Behind each finger of a hand prosthesis, a piece has to tie the finger's base to a stainless plate and to the printed nylon shell that starts behind that plate. The base's flat rear face lies 10 mm behind the knuckle axis, from which all heights count. It is 14.6 mm wide and is held by two M2 screws on the centreline, at heights of 9 and -0.3 mm, which come through the shell's front wall and the plate. The shell's roof has a groove, whose floor begins about 16 mm up at the plate's back and rises toward the wrist at 27° from the finger's line; about 1 mm of filler will hide whatever lies in it. A cable spout below reaches up to -3.4 mm. The finger may be loaded with 49 N up or down, 54 mm ahead of its rear face. Sweat gets in. 400 a year.

The bracket spreads a finger's load into nylon, which a small screw joint alone would strain locally. It is laser-cut from 1 mm stainless 304, bent once, and can be welded to the stainless plate.

The flat part is 11 mm wide with two 2.2 mm holes for the screws. It ends at -2.8 mm, which leaves 0.6 mm to the cable spout.

At the top, three lugs bend back by 63 degrees and lie along the shell's roof. Each is 1.7 mm wide and 14 mm long. Three narrow lugs at 3.2 mm pitch give adhesive more edge to grip than one strip.

A downward load pulls on them. Their pull meets the middle of the flat part's thickness 15.5 mm up, 18.3 mm over the lower edge on which the finger tips: 49 × 54 / 18.3 = 145 N toward the wrist if the screws took nothing. Along the lugs, at 27°, that is 145 / cos 27° = 163 N, and over 3 × 1.7 × 1 mm 32 MPa, before bending. The pull bends them at the plate's top edge, 1.2 mm lower: 145 × 1.2 / (3 × 1.7 × 1² / 6) = 205 MPa. Its upward part, 145 × tan 27° = 74 N, adds 74 / (3 × 1.7 × 1) = 15 MPa there, about 220 MPa in all. 304 yields at about 210 MPa, so the lugs can't hold the finger alone: the screws must carry part of the load into the shell's front wall.

The model, in FreeCAD:

```python
"""Knuckle bracket."""

import FreeCAD as App
import Part
from FreeCAD import Vector

BASE_BACK = -10
BASE_SCREWS = (9, -0.3)  # heights
SHEET_T, SHEET_R, M2_CLEAR = 1, 1, 2.2
BRACKET_W, BRACKET_UNDER, BRACKET_BEND_Z, BRACKET_SHOULDER = 11, -2.8, 14.6, 12.1
LUG_W, LUG_PITCH, LUG_L, LUG_BEND = 1.7, 3.2, 14, 63

BEND_AXIS = Vector(BASE_BACK - SHEET_T - SHEET_R, 0, BRACKET_BEND_Z)
LUG_ROOT = App.Placement(BEND_AXIS, App.Rotation(Vector(0, 1, 0), -LUG_BEND))


def bracket_face():
    """The bracket's flat part, in y and z."""
    neck = LUG_PITCH + LUG_W / 2
    side = [(BRACKET_W / 2, BRACKET_UNDER), (BRACKET_W / 2, BRACKET_SHOULDER), (neck, BRACKET_SHOULDER + 1.5)]
    corners = side + [(-y, z) for y, z in side[::-1]]
    points = [Vector(BASE_BACK, y, z) for y, z in corners]
    return Part.Face(Part.makePolygon(points + points[:1]))


plate = bracket_face().extrude(Vector(-SHEET_T, 0, 0))
for z in BASE_SCREWS:
    plate = plate.cut(Part.makeCylinder(M2_CLEAR / 2, SHEET_T, Vector(BASE_BACK - SHEET_T, 0, z), Vector(1, 0, 0)))

lugs = []
for k in (-1, 0, 1):
    y = k * LUG_PITCH - LUG_W / 2
    stub = Part.makeBox(SHEET_T, LUG_W, 2, Vector(BASE_BACK - SHEET_T, y, BRACKET_BEND_Z - 2))
    top = max(stub.Faces, key=lambda f: f.CenterOfMass.z)
    bend = top.revolve(BEND_AXIS, Vector(0, -1, 0), LUG_BEND)
    lug = Part.makeBox(SHEET_T, LUG_W, LUG_L, Vector(SHEET_R, y, 0)).transformed(LUG_ROOT.toMatrix())
    lugs += [stub, bend, lug]

result = plate.multiFuse(lugs).removeSplitter()
Part.show(result)
```
